- Joins an upright slide to the pivot on which it swings by hand. One per instrument, 150 a year.
- Datum: pivot axis and the block's mid-height.
- Pivot: 13.95 diameter, with 30.15 mm between the land below and the retaining disc above. Under the land it widens to a collar, 26 diameter from z −16 down, and a flange, 40 diameter from z −26.5 down.
- Slide: its face is at y −22.5, with an upright T-slot, mouth 7.2. Its T-nut has M4 holes at z ±19, and the screws must be driven from +y.
- Clamp: two bronze halves, 14.9 diameter, on a crosswise axis at y −10. A knob draws them together onto the pivot; their outer ends are 14.2 mm from the middle.
- Stop pin: 3 mm, radius 10.3, standing 3 mm above the underside. Seen from the block, it is 45° from +x toward −y at one end of the swing and 45° toward +y at the other. It must stop the swing at both ends of 90°.
- Load: 3.5 N·m overturning and 2.7 N·m about the pivot.

The screws at z ±19 have to be reached past a block 30 mm high. So the block ends at ±15 and carries two thin ears up to ±24, where a driver passes clear of it. The ears are 9 mm thick, with 5 mm left under the heads, and the lower one passes the pivot's collar with 0.5 mm to spare. The collar bars the key from the lower screw, so both screws are tightened before the block goes onto the pivot.

The pivot bore is 14 mm and runs the full 30 mm, which spreads the overturning load. The width is 29 mm: it covers the clamp halves and leaves 7.5 mm beside the bore. The clamp's 15 mm cross bore cuts into the pivot bore, so the halves reach the shaft, and 5 mm of metal stays between it and the slide.

An arc groove in the underside, 3.4 mm wide and 3.5 mm deep, lets the pin travel 90°, with 0.5 mm over its end. A 7.1 mm tenon keeps the slide upright in its slot. It is milled from 6061 bar in five set-ups and anodised.

CAD program (CadQuery, mm):

```python
"""Swivel block. The origin is on the pivot's axis at half height; the ears face -y."""

import math
import cadquery as cq

EDGE = 0.3  # broken edges and lead-ins
CLEAR = {2: 2.2, 2.5: 2.7, 3: 3.4, 4: 4.5, 5: 5.3, 6: 6.2}  # clearance holes
M4_SEAT = 7.5  # counterbore for ISO 4762 M4
TENON_W, TENON_H = 7.1, 1.5  # locates each fitting in the T-slot
LONG_NUT = (51, 38)
PIVOT_D = 14
BLOCK_W, BLOCK_H, BLOCK_BACK, BLOCK_R, BLOCK_FACE, EAR_T, EAR_H, EAR_SINK = 29, 30, 13.5, 3, 22.5, 9, 48, 4
PAD_D = 15
PAD_OFFSET = 10
PIN_D = 3
PIN_R = 10.3
TRACK_W = 3.4
TRACK_DEPTH = 3.5
SWING = 90


def pair(pitch):
    return [(-pitch / 2, 0), (pitch / 2, 0)]


def stop_track(r, swing):
    """Arc groove about the origin whose ends stop the pin after the given swing."""
    half = math.radians(swing / 2) - (TRACK_W - PIN_D) / 2 / r
    inner, outer = r - TRACK_W / 2, r + TRACK_W / 2
    x, y = math.cos(half), math.sin(half)
    return (
        cq.Workplane("XY", origin=(0, 0, -BLOCK_H / 2))
        .moveTo(outer * x, -outer * y)
        .threePointArc((outer, 0), (outer * x, outer * y))
        .tangentArcPoint((inner * x, inner * y), relative=False)
        .threePointArc((inner, 0), (inner * x, -inner * y))
        .tangentArcPoint((outer * x, -outer * y), relative=False)
        .close()
        .extrude(TRACK_DEPTH)
    )


block = (
    cq.Workplane("XY", origin=(0, -BLOCK_FACE, 0))
    .box(BLOCK_W, BLOCK_BACK + BLOCK_FACE, BLOCK_H, centered=(True, False, True))
    .edges("|Z and >Y")
    .fillet(BLOCK_R)
)
ears = cq.Workplane("XY", origin=(0, EAR_T / 2 - BLOCK_FACE, 0)).box(BLOCK_W, EAR_T, EAR_H)
tenon = cq.Workplane("XY", origin=(0, -BLOCK_FACE - TENON_H / 2, 0)).box(TENON_W, TENON_H, EAR_H)
block = block.union(ears).union(tenon)

block = block.copyWorkplane(cq.Workplane("YX", origin=(0, 0, -BLOCK_H / 2))).cskHole(
    PIVOT_D, PIVOT_D + 2 * EDGE, 90
)
for side, (x, _) in zip(("ZY", "YZ"), pair(BLOCK_W)):  # bore of the split cotter
    block = block.copyWorkplane(cq.Workplane(side, origin=(x, -PAD_OFFSET, 0))).cskHole(
        PAD_D, PAD_D + 2 * EDGE, 90
    )
block = (
    block.copyWorkplane(cq.Workplane("ZX", origin=(0, EAR_T - BLOCK_FACE, 0)))
    .pushPoints(pair(LONG_NUT[1]))
    .cboreHole(CLEAR[4], M4_SEAT, EAR_SINK)
)
block = block.cut(stop_track(PIN_R, SWING))

result = block
```
